Requirements for a hinge pin in a mower's deck lift:

- It joins a fork to an eye. The fork is 30 mm over its outer faces, with legs 3 mm thick and holes of 10.3 mm. The eye between them is 23 mm long with a 10.3 mm bore.
- The eye swings through 47 degrees, slowly, a few times an hour.
- Worst load is 2 kN across the pin, when an actuator stalls.
- At some positions a wall passes 5 mm from one outer face of the fork. The other side is free.
- Fitters must be able to take it out with simple tools; some of the joints are first lifted clear of the machine.
- It works among wet clippings.

Each machine has eight, so 3,200 a year are made.

With 5 mm on one side, a nut there is out, and a clip could not be reached. A plain head 3 mm thick fits and leaves 2 mm; the free side gets a groove for an E-clip, which a screwdriver removes.

The shank is 9.96 mm, a loose fit in the 10.3 mm holes: its 0.34 mm of clearance does no harm in a joint that swings slowly and seldom. Taking the load at the middle of the eye as the worst case, bending is 1,000 × 13.5 / 97 = 139 MPa. C45 carries that as supplied, without hardening.

The groove starts 30.8 mm under the head, so the fork keeps 0.8 mm of play and is never pinched. It is 8 mm in diameter and 1.1 mm wide for a 1 mm clip, and lies outside the fork, where the pin carries no bending. Another 3 mm of shank backs the clip, and its tapered end finds the holes. The pin is turned from bar in two set-ups and zinc plated.

CAD program (CadQuery, mm):

```python
"""Link pin."""

import cadquery as cq

PANEL = 3
PIN_D = 10
FORK = 24
GRIP_PLAY = 0.8
CLIP_PLAY = 0.1
LINK_CLIP = (8, 16, 1)
LINK = FORK + 2 * PANEL

PIN_GRIP = LINK + GRIP_PLAY
d = PIN_D
head = 16
head_t = 3
grip = PIN_GRIP
clip = LINK_CLIP

r, groove, end = d / 2 - 0.02, clip[0], -grip - clip[2] - CLIP_PLAY - 3

# A half section (radius, z) for a revolve about z.
result = (
    cq.Workplane("XZ")
    .polyline([
        (0, head_t), (head / 2 - 1, head_t), (head / 2, head_t - 1), (head / 2, 0), (r, 0), (r, -grip),
        (groove / 2, -grip), (groove / 2, end + 3), (r, end + 3), (r, end + 1), (r - 1, end), (0, end),
    ])
    .close()
    .revolve(360, (0, 0), (0, 1))
)
```
